Each slot of a 200 V servo motor's stator needs insulation between its coil and the steel, 54,000 pieces a year. Measured from the motor's axis, the slot runs from 35.9 mm radius, where it is 3.07 mm wide, to a floor at 52 mm, where it is 5.89 mm wide with 0.5 mm corner radii; it is 140 mm long, and the coil runs straight for another 4 mm at each end before it turns. The coil's 48 wires of 0.8 mm go in through the slot's mouth after the insulation, a separate cap then closes the mouth and needs 2.5 mm of overlap along each flank, everything is varnished afterwards, and a thermal switch trips at 120 °C.

Insulation takes room from copper, so it should be thin but tough enough for wires to be drawn over it. I choose 0.25 mm polyester film, which stands the 120 °C at which the switch trips. It takes about 9 mm² of a 72 mm² slot.

The piece is laser cut flat and folded hot into an open U. Its web lies on the slot's floor and its legs run up both flanks to the tooth tips. No steel is bare beside the coil, and the closing cap can lap inside the legs by its 2.5 mm. The open side faces the mouth, where the wires come in.

At 146 mm long it stands 3 mm out of the sheets at each end. That keeps the coil off the sharp edge of the last sheet and stops 1 mm before the wires begin to turn.

The outside of each fold has a 0.55 mm radius, a little more than the slot's corner, so the web can lie flat. With 0.03 mm of play all round, the liner pushes in from the end.

The part in build123d (millimetres):

```python
"""Slot liner."""

from math import cos, radians, tan
from build123d import *

RING_T = 3  # thickness of the steel ring at each end of the sheets; the liner ends level with its outer face
STACK_L = 140
SLOTS = 36
SLOT_PITCH = 360 / SLOTS
BORE_R = 35
TOOTH_W = 3.2
TOOTH_TIP = 0.9
SLOT_TOP = BORE_R + TOOTH_TIP
SLOT_FLOOR = 52
LINER_T, LINER_L, LINER_BEND_R, SLOT_PLAY = 0.25, STACK_L + 2 * RING_T, 0.3, 0.03
LINER_EDGE = SLOT_TOP + SLOT_PLAY  # the liner reaches the tooth tips


def slot_side(r, inset=0):
    """Half the width of a slot at radius r, between teeth with parallel flanks."""
    half_pitch = radians(SLOT_PITCH / 2)
    return r * tan(half_pitch) - (TOOTH_W / 2 + inset) / cos(half_pitch)


def slot_body(top, inset, radius):
    """A slot from radius top to its floor, inset from the iron, with rounded bottom corners."""
    floor = SLOT_FLOOR - inset
    with BuildSketch() as shape:
        Polygon((top, -slot_side(top, inset)), (floor, -slot_side(floor, inset)),
                (floor, slot_side(floor, inset)), (top, slot_side(top, inset)), align=None)
        fillet(shape.vertices().group_by(Axis.X)[-1], radius)
    return shape.sketch


with BuildPart() as liner:
    with BuildSketch():
        add(slot_body(LINER_EDGE, SLOT_PLAY, LINER_BEND_R + LINER_T))
        add(slot_body(SLOT_TOP, SLOT_PLAY + LINER_T, LINER_BEND_R), mode=Mode.SUBTRACT)
    extrude(amount=LINER_L / 2, both=True)

result = liner.part
```
